A robot's wrist swings in a fork. On one side it needs a stub axle, and a fast little shaft runs through the middle of that axle. Design the stub; distances are from the wrist's centre, outward along the axis.

- Wrist body: 36 mm H7 bore, seat face at 37 mm in a recess of 60.4 mm diameter; four M3 threads on a 46 mm circle at 45°. An O-ring lies round the bore.
- Fork: ball bearing 55 × 72 × 9 mm, from 45 to 54 mm. Its outer ring floats; its inner ring must sit tight.
- Through shaft: 8 mm at its bearings, 10 mm between them. Two flanged bearings, 8 × 16 × 5 mm, have their flanges outermost, at 24 and 54.5 mm; the flanges are 1.1 mm thick.
- Shaft seal 10 × 16 × 4 mm, to keep gear grease inside.

Radial load about 300 N. It must come out again for repairs. 1,500 a year.

Three fits share one axis here: the spigot in the wrist, the journal for the fork bearing and the bores for the shaft bearings. I turn the piece from C45 and grind the journal.

The 36 mm spigot enters the wrist. A 59 mm flange, 8 mm thick, lies on the seat face, presses the O-ring and gives the fork bearing its shoulder at 45 mm. The journal beyond is 55.008 mm, for a tight inner ring.

Inside, a 16 mm bore at either end takes a shaft bearing, with the flanges resting on the end faces. The outer bore is deeper, so that the seal fits behind its bearing. A 14 mm land remains between, clear of the 10 mm shaft.

The fixing screws have to go through the journal. On the 46 mm circle their sunk heads just fit inside the bearing's 55 mm bore.

A close spigot won't come out by hand. Two M4 threads on the same circle take jacking screws, which push against the wrist. The fork bearing stays tight on its journal and slides out of the fork with the stub.

The part in build123d (millimetres):

```python
"""Trunnion."""

import math
from typing import NamedTuple
from build123d import *

UP = (0, 0, 1)
AHEAD = (1, 0, 0)
LEFT = (0, 1, 0)


def spot(way, level, a=0, b=0):
    """The point at level on the axis of way; a and b are its other two coordinates, in the order x, y, z."""
    point = [a, b]
    point.insert([abs(w) for w in way].index(1), level)
    return Vector(*point)


def facing(way, level, a=0, b=0):
    return Plane(spot(way, level, a, b), x_dir=LEFT if way[0] else AHEAD, z_dir=way)


def polar(radius, angle):
    return radius * math.cos(math.radians(angle)), radius * math.sin(math.radians(angle))


def ring(d, count, start=0, centre=(0, 0)):
    return [(centre[0] + a, centre[1] + b) for a, b in (polar(d / 2, start + 360 * k / count) for k in range(count))]


def outline(plane, corners):
    """A sketch through corners (a, b), or (a, b, radius) where the corner is rounded."""
    points, ends = [Vector(c[0], c[1]) for c in corners], []
    for k, corner in enumerate(corners):
        p, r = points[k], corner[2] if len(corner) > 2 else 0
        back, on = (points[k - 1] - p).normalized(), (points[(k + 1) % len(points)] - p).normalized()
        half = math.acos(max(-1, back.dot(on))) / 2
        ends.append((p + back * (r / math.tan(half)), p + (back + on).normalized() * (r / math.sin(half) - r), p + on * (r / math.tan(half))) if r else (p,))
    with BuildSketch(plane) as drawing:
        with BuildLine():
            for here, ahead in zip(ends, ends[1:] + ends[:1]):
                if len(here) == 3:
                    ThreePointArc(*here)
                if (ahead[0] - here[-1]).length > 1e-4:
                    Line(here[-1], ahead[0])
        make_face()
    return drawing.sketch


def sketch(way, level, corners):
    """An outline on the plane that faces way, given in the piece's own coordinates."""
    plane = facing(way, level)
    return outline(plane, [(c[0], c[1] * sum(plane.y_dir), *c[2:]) for c in corners])


def spin(plane, profile, mode=Mode.ADD):
    """Revolves a profile of (radius, height) about the plane's normal."""
    revolve(outline(Plane(plane.origin, plane.x_dir, -plane.y_dir), profile), Axis(plane.origin, plane.z_dir), mode=mode)


PITCH = {3: 0.5, 4: 0.7, 5: 0.8, 6: 1, 8: 1.25, 10: 1.5, 12: 1.75}  # ISO 261 coarse
TAP_DRILL = {3: 2.5, 4: 3.3, 5: 4.2, 6: 5, 8: 6.8, 10: 8.5, 12: 10.2}
CLEARANCE = {3: 3.4, 4: 4.5, 5: 5.5, 6: 6.6, 8: 9, 10: 11, 12: 13.5}  # ISO 273 medium
COUNTERBORE = {3: 6, 4: 7.5, 5: 10, 6: 11, 8: 14, 10: 17.5}
DRILL_POINT = 140
LEAD_IN = 0.6  # chamfer on seats and spigots


class Holes(NamedTuple):
    """Drilled holes. Each place lies on the face that they start from and looks out of the metal."""
    places: list
    d: float
    depth: float
    thread: float = 0  # size of the tap
    thread_depth: float = 0
    sink: tuple = ()  # diameter and height of a counterbore or spot face over the place
    reamed: bool = False


class Seat(NamedTuple):
    """A round recess under its mouth. One that fits is finished to H7 and has a lead-in."""
    mouth: Plane
    d: float
    depth: float
    fits: bool = False


class Flat(NamedTuple):
    """A milled face: all within the outline is taken away, to a height over the level."""
    way: tuple
    level: float
    corners: list
    height: float = 8


def drilled(way, level, at, d, depth, sink=()):
    return Holes([facing(way, level, *p) for p in at], d, depth, sink=sink)


def bolt_holes(way, level, at, size, grip, sunk=0, sink_d=0):
    return drilled(way, level, at, CLEARANCE[size], grip + 1, (sink_d or COUNTERBORE[size], sunk) if sunk else ())


def tapped(way, level, at, size, length, sink=()):
    return Holes([facing(way, level, *p) for p in at], TAP_DRILL[size], length + 3 * PITCH[size], size, length, sink)


def cutter(feature):
    """The room that one hole or seat takes, hanging from z = 0."""
    r = feature.d / 2
    if isinstance(feature, Seat):
        lead = [(r, -LEAD_IN), (r + LEAD_IN, 0)] if feature.fits else [(r, 0)]
        profile = [(0, -feature.depth), (r, -feature.depth), *lead, (0, 0)]
    elif not r:
        profile = [(0, 0), (feature.sink[0] / 2, 0), (feature.sink[0] / 2, feature.sink[1]), (0, feature.sink[1])]
    else:
        profile = [(0, -feature.depth - r / math.tan(math.radians(DRILL_POINT / 2))), (r, -feature.depth)]
        if feature.thread:
            profile += [(r, -feature.thread_depth), (feature.thread / 2, -feature.thread_depth)]
            r = feature.thread / 2
        wide, high = feature.sink or (2 * r, 0.5)
        profile += [*([(r, 0), (wide / 2, 0)] if feature.sink else []), (wide / 2, high), (0, high)]
    with BuildPart() as tool:
        spin(Plane.XY, profile)
    return tool.part


def machine(*features):
    """Cuts flats, seats and holes into the piece that is being built."""
    for feature in features:
        if isinstance(feature, Flat):
            extrude(sketch(feature.way, feature.level, feature.corners), feature.height, dir=feature.way, mode=Mode.SUBTRACT)
        else:
            tool = cutter(feature)
            with Locations(*(p.location for p in ([feature.mouth] if isinstance(feature, Seat) else feature.places))):
                add(tool, mode=Mode.SUBTRACT)


SLIP = 0.02  # off the diameter of a spigot in its H7 seat
K5 = {8: 0.004, 55: 0.008}  # on a bearing's journal; its outer ring slides in H7


class Bolts(NamedTuple):
    circle: float
    count: int
    size: int
    start: float = 0

    def at(self, centre=(0, 0), turn=0):
        return ring(self.circle, self.count, self.start + turn, centre)


PULLEY_GAP = 5
MITRE_MOUNT = 23.5
BELT_FLOOR = 50
WRIST_BEARING = (55, 72, 9)
SHAFT_BEARING = (8, 16, 5)
BEARING_RIM = (18, 1.1)
TRUNNION_SPIGOT_D, TRUNNION_FLANGE_D, TRUNNION_SEAT, BEARING_Y = 36, 59, 37, 45
TRUNNION_BOLTS, TRUNNION_JACKS = Bolts(46, 4, 3, 45), Bolts(46, 2, 4)  # inside the bearing's bore; screws in the jacking threads draw trunnion and bearing out
CROSS_SEAL, TRUNNION_LAND_D = (10, SHAFT_BEARING[1], 4), 14  # shaft, bore and width of the shaft seal, which keeps the gears' grease inside; bore of the land


def chamfered(d, z, way):
    """The two points of an outer corner with a lead-in; way is +1 at the upper end."""
    return [(d / 2 - LEAD_IN, z), (d / 2, z - way * LEAD_IN)][::-way]


INNER_BEARING, OUTER_BEARING = MITRE_MOUNT + 0.5, BELT_FLOOR + PULLEY_GAP - 0.5  # their flanged faces
TRUNNION_FROM, TRUNNION_TO, BEARING_BORE_R = INNER_BEARING + BEARING_RIM[1], OUTER_BEARING - BEARING_RIM[1], SHAFT_BEARING[1] / 2
SHAFT_MIDDLE = (INNER_BEARING + SHAFT_BEARING[2], OUTER_BEARING - SHAFT_BEARING[2])  # between the two bearings
SEAL_FLOOR = SHAFT_MIDDLE[1] - 1 - CROSS_SEAL[2]
TRUNNION_JOURNAL_D = WRIST_BEARING[0] + K5[WRIST_BEARING[0]]
TRUNNION_OUTSIDE = [*chamfered(TRUNNION_SPIGOT_D - SLIP, TRUNNION_FROM, -1), (TRUNNION_SPIGOT_D / 2 - SLIP / 2, TRUNNION_SEAT), (TRUNNION_FLANGE_D / 2, TRUNNION_SEAT), (TRUNNION_FLANGE_D / 2, BEARING_Y),
                    (TRUNNION_JOURNAL_D / 2, BEARING_Y), *chamfered(TRUNNION_JOURNAL_D, TRUNNION_TO, 1)]
TRUNNION_INSIDE = [(BEARING_BORE_R + 0.3, TRUNNION_FROM), (BEARING_BORE_R, TRUNNION_FROM + 0.3), (BEARING_BORE_R, SHAFT_MIDDLE[0] + 1), (TRUNNION_LAND_D / 2, SHAFT_MIDDLE[0] + 1),
                   (TRUNNION_LAND_D / 2, SEAL_FLOOR), (BEARING_BORE_R, SEAL_FLOOR), (BEARING_BORE_R, TRUNNION_TO - 0.3), (BEARING_BORE_R + 0.3, TRUNNION_TO)]
TRUNNION_HOLES = bolt_holes(UP, TRUNNION_TO - 3, TRUNNION_BOLTS.at(), 3, TRUNNION_TO - 3 - TRUNNION_SEAT, 3.5)
TRUNNION_JACK_HOLES = tapped(UP, TRUNNION_TO, TRUNNION_JACKS.at(), TRUNNION_JACKS.size, TRUNNION_TO - TRUNNION_SEAT + 1.5)

with BuildPart() as trunnion:
    spin(Plane.XY, TRUNNION_OUTSIDE + TRUNNION_INSIDE[::-1])
    machine(TRUNNION_HOLES, TRUNNION_JACK_HOLES)

result = trunnion.part
```
